One conductor shares out phase L1 of a 1443 A supply to eleven fuses. Datum is the first fuse's screw, x to the right.

- Fuses: M8 screws from the front, 105 apart in a level row. Nine draw 144 A each, the last two 72 A.
- Supply: a copper bar 101.6 wide comes up behind. Four M10 bolts join it, at x = 292 and 342, 32 and 70 below the fuse row.
- Supports: insulating plates 12.7 thick at x = 189.5, 714.5 and 1134.5, slotted to suit the part.

The next phase lies 65 behind and 40 higher. In a 25 kA fault it pushes this one away with about 6 N per mm at the peak. Enclosed, warm and dry; joints must not oxidise. 100 a year.

The joint sets the height. The fuse row and two rows of M10 bolts below it, with sound edges, need about 100 mm, so I take standard busbar of 101.6 × 9.53 in ETP copper.

Current is then no problem. The most that passes any section is 864 A, to the right of the supply, or 0.9 A/mm².

The fault push is harder. Over the longest span, 525, it gives 6 × 525² / 8 = 207 N·m. At a fuse hole the bar has about 1415 mm³, so it sees 146 MPa. That calls for half-hard bar.

The fuse holes are tapped M8 in the bar itself, whose thickness gives seven turns, so no nuts are needed behind. The supply's holes are 11 mm clearance.

The length is 1170, from 20 left of the first fuse to just past the last support. It is sawn, drilled, tapped, and tinned at the joints.

The part in CadQuery (millimetres):

```python
"""Phase bar L1. The origin is the middle of its front face, with y up and z to the front; the first fuse's hole lies at x = -564.5, y = 38."""

import cadquery as cq

CLEAR = {3: 3.4, 4: 4.5, 5: 5.5, 6: 6.6, 8: 9, 10: 11, 12: 13.5}  # ISO 273 clearance holes
WIDE = dict(x=-192, w=685, hinge=251, holes=4, pitch=137, hole=92, grommet=105, switch_side=1)
BRANCH_PITCH, POLE_PITCH = 105, 32
BRANCH_X = [(k - 6.5) * BRANCH_PITCH for k in range(11)]  # middles of the three-phase branches, nine of 144 A and two of 72 A; the L1 fuses lie 32 to their left
BAR_W = 101.6
BAR_T = 9.525
BAR_EDGE = 2.5
BAR_X, BAR_L = -150, 1170
FUSE_V = 38
INPUT_X = [WIDE["x"] + (k - 1.5) * WIDE["pitch"] for k in range(4)]
PAD_ACROSS = 50
LAP_V = (-32, 6)


def spread(count, pitch):
    """Even places about 0."""
    return [(k - (count - 1) / 2) * pitch for k in range(count)]


ACROSS_BAR = spread(2, PAD_ACROSS)
phase = 0

result = (
    cq.Workplane("XY")
    .rect(BAR_L, BAR_W)
    .extrude(-BAR_T)
    .edges("|X")
    .fillet(BAR_EDGE)
    .pushPoints([(x + (phase - 1) * POLE_PITCH - BAR_X, FUSE_V) for x in BRANCH_X])
    .hole(8)
    .pushPoints([(INPUT_X[phase] + u - BAR_X, v) for u in ACROSS_BAR for v in LAP_V])
    .hole(CLEAR[10])
)
```
